- The turning plug of a full-bore valve: a quarter turn opens or shuts a 47.5 mm pipe bore. Brushes pass through it.
- Datum: ball centre; the stem comes from above.
- It sits between two soft seats with 47.5 mm ports, in a 77 mm chamber.
- When shut it must be free to move along the pipe into the downstream seat.
- The stem ends in a tang 9.9 mm thick and up to 20 mm long, reaching down to 30.5 mm above centre. The stem's collar starts at 37.3 mm. When the valve is open, the tang lies across the pipe.
- Loads: 30 N m from the stem; 69 bar on the shut ball.
- The space round the ball must be rinsed whenever the valve is open or half open.
- Ethanol, hot caustic, steam, -54 to 149 °C.
- 6,000 a year.

The port sets the least size. Below 47.5 x √2 = 67 mm the ball's own bore would reach the seat's port when shut. The stem's collar sets the most, about 75 mm, as the slot takes away the very top. I take 74 mm, which leaves about 5 mm of sealing land at the narrowest place and 0.6 mm under the collar.

It is cast in 304 by the lost-wax process with a chucking ring, then turned, ground and polished, since the sphere seals and rubs on soft seats. The ends are cut flat at 55.5 mm, and their outer edges are rounded 1 mm so that they don't shave the seats.

A 10 mm slot, its floor 30 mm above centre, runs right across the ball at right angles to the bore. When shut it lies along the pipe, so the ball slides on the tang. Under it, 6.25 mm of metal remains over the bore.

A 4 mm hole from slot to bore lets rinse water into the space round the ball. With the valve fully open it is the only way in or out, so the water stands there instead of running through: the ball as drawn misses the need to rinse in that position. To meet it, the body needs a rinse port with its own shut-off valve, opening into the chamber opposite the stem. Water fed in there above the pipe's pressure runs up round the ball, into both ends of the slot and out through the hole to the bore, while the valve stands open. Until the body has that port, the lever must be worked between open and half open during the rinse, which brings both ends of the bore past the seats' ports and opens the space to the flow.

CAD program (FreeCAD, mm):

```python
"""Ball. Bore along X; the slot lies across it, so that the shut ball floats downstream. The vent joins the body's cavity to the bore."""

import math
import FreeCAD as App
import Part
from FreeCAD import Vector

bore_d = 47.5
ball_d, ball_l, port_round, slot_w, slot_floor, vent_d = 74, 55.5, 1, 10, 30, 4

# Centre of the port's rounding, tangent to the end face and the sphere
round_x = ball_l / 2 - port_round
round_y = math.sqrt((ball_d / 2 - port_round) ** 2 - round_x ** 2)
angle = math.atan2(round_y, round_x)

# Right half of the section, from the bore up to the sphere
right = [Vector(ball_l / 2, bore_d / 2, 0)]
for a in (0, angle / 2, angle):
    right.append(Vector(round_x + port_round * math.cos(a), round_y + port_round * math.sin(a), 0))
left = [Vector(-p.x, p.y, 0) for p in right]

section = Part.Face(Part.Wire([
    Part.LineSegment(left[0], right[0]).toShape(),
    Part.LineSegment(right[0], right[1]).toShape(),
    Part.Arc(right[1], right[2], right[3]).toShape(),
    Part.Arc(right[3], Vector(0, ball_d / 2, 0), left[3]).toShape(),
    Part.Arc(left[3], left[2], left[1]).toShape(),
    Part.LineSegment(left[1], left[0]).toShape(),
]))
ball = section.revolve(Vector(0, 0, 0), Vector(1, 0, 0), 360)

slot = Part.makeBox(slot_w, ball_d, ball_d, Vector(-slot_w / 2, -ball_d / 2, slot_floor))
vent = Part.makeCylinder(vent_d / 2, slot_floor)
ball = ball.cut(slot).cut(vent)

result = ball
Part.show(result)
```
